Needed: the side stiffener of a transformer tank, 1,600 a year. Four horizontal belts, 390 mm apart, run round the thin side and rear walls; this is a belt's side portion.
- Lies flat against the tank side, from the rear face of the front plate to the tank's rear face, 1,019 mm further back.
- There it meets the rear portion at a right angle. A plate 116 × 110 × 5 mm stands in the corner at 45°, and both portions are welded to it.
- The wall's own corner is rounded at 45 mm outside and gives no support.
- The cabinet's side line leaves 90 mm outside the wall.
- At 75 kPa it carries 29 N/mm along its length. At the rear corner it also takes a bending moment of 6.6 kN·m and a pull of 24 kN.
- Outdoors; must serve left and right.

The corner moment decides the section. A flat bar 80 mm deep would need 25 mm of thickness and twice the steel, so I take box tube, 80 mm deep, 100 mm high and 3 mm thick. With its rounded corners the section modulus is 26.4 cm³, which gives 6.6×10⁶ / 26,400 = 250 MPa. The 24 kN pull on 1,021 mm² adds 24 MPa. That needs S355 and leaves over a fifth in hand. The 80 mm depth stays inside the 90 mm available.

The front end is sawn square to butt on the front plate. The rear end is sawn at 45° and stops 3.5 mm short along the wall, which is half the corner plate's thickness measured along the wall. The whole box outline can then be welded to the plate, and the moment passes round the corner without using the wall.

With no holes and a symmetrical section, the same piece is turned over for the other side.

The part in OpenSCAD (millimetres):

```openscad
// Side rib. Turned over, it serves the other side.

$fn = 96;

WIDTH = 1820;
WALL_Y = 600; // depth of the cabinet, and outer face of the tank front
TANK_BACK = 1625; // outer face of the tank's rear
BASE_H = 100;
PLATE_T = 6;
SIDE_T = 5;
WALL_IN = WALL_Y + PLATE_T;
BELT_D = 80;
BELT_T = 3;
MITRE_BACK = SIDE_T / sqrt(2); // each tube of a belt stops short of the corner for the plate in the mitre
SIDE_RIB_L = TANK_BACK - WALL_IN - MITRE_BACK;
eps = 0.1;

module rounded_rect(w, h, r) {
    offset(r = r)
        square([w - 2 * r, h - 2 * r], center = true);
}

module box_section(w, h, wall) {
    difference() {
        rounded_rect(w, h, 2 * wall);
        rounded_rect(w - 2 * wall, h - 2 * wall, wall);
    }
}

// square at the near end, mitred at 45 degrees at the far one
plan = [
    [0, -eps],
    [SIDE_RIB_L - eps, -eps],
    [SIDE_RIB_L + BELT_D + eps, BELT_D + eps],
    [0, BELT_D + eps]
];

intersection() {
    translate([0, BELT_D / 2, 0])
        rotate([90, 0, 90])
            linear_extrude(height = 2 * WIDTH, center = true)
                box_section(BELT_D, BASE_H, BELT_T);
    linear_extrude(height = 2 * BASE_H, center = true)
        polygon(plan);
}
```
